Two coils of different phases share each slot of a servo motor's stator. Your part goes between them after winding, keeps them apart and closes the slot toward the rotor.

Along the slot's middle line, measured from the motor's axis: the stator bore is at 35 mm and the rotor's surface at 34.3 mm, turning at up to 6,000 rpm. The mouth is 2.6 mm wide. Behind it, up to 37.1 mm, lie the two turned-in lips of the slot's film lining, 2.8 mm apart. The free lane between the coils is 4.6 mm wide up to 38.4 mm, and at least 2.6 mm beyond. The lined floor is at 51.3 mm in the middle and falls away by 12 degrees to both sides.

The steel is 85 mm long, with a 1.5 mm insulating plate at each end. Up to 600 V stands between the coils, at about 120 °C, and epoxy is poured in afterwards. Count on 75,000 a year.

One constant section can do both tasks, so this is a drawn profile in PPS with 40% glass, cut to length. At 120 °C the material is past its glass transition, at about 90 °C, and keeps roughly half its stiffness. That is enough for a part that bears little load and is held in epoxy.

The section is a T with a tongue. The blade, 1.6 mm thick, runs out to the slot's floor and leaves at least 0.5 mm on each side for the epoxy. The shoulders are 4.2 mm wide. They rest on the lining's lips, which stand only 2.8 mm apart, so the part cannot slip through toward the rotor.

The tongue, 2.3 mm wide, fills the mouth and ends at 35.5 mm, half a millimetre outside the stator's bore.

At 92 mm it stands 3.5 mm out of the steel at each end, 2 mm past the insulating plates. There it still parts the coils where they begin to turn, and the epoxy grips it.

The model, in CadQuery:

```python
"""Slot separator. Pushed into the free lane between the coils after winding: it parts the two phases in the slot, and is its wedge."""

import cadquery as cq

STACK = 85
SEPARATOR_T, SEPARATOR_OUT = 1.6, 3.5  # its blade; how far it stands out of the stack at each end


def separator_corners():
    """A tongue in the slot's mouth, shoulders on the liner's lips, and a blade out to the slot's floor."""
    half = [(35.5, 1.15), (37.1, 1.15), (37.1, 2.1), (37.9, 2.1), (38.4, SEPARATOR_T / 2), (51.1, SEPARATOR_T / 2)]
    return [*[(x, -y) for x, y in half], *half[::-1]]


result = cq.Workplane("XY").polyline(separator_corners()).close().extrude(STACK + 2 * SEPARATOR_OUT)
```
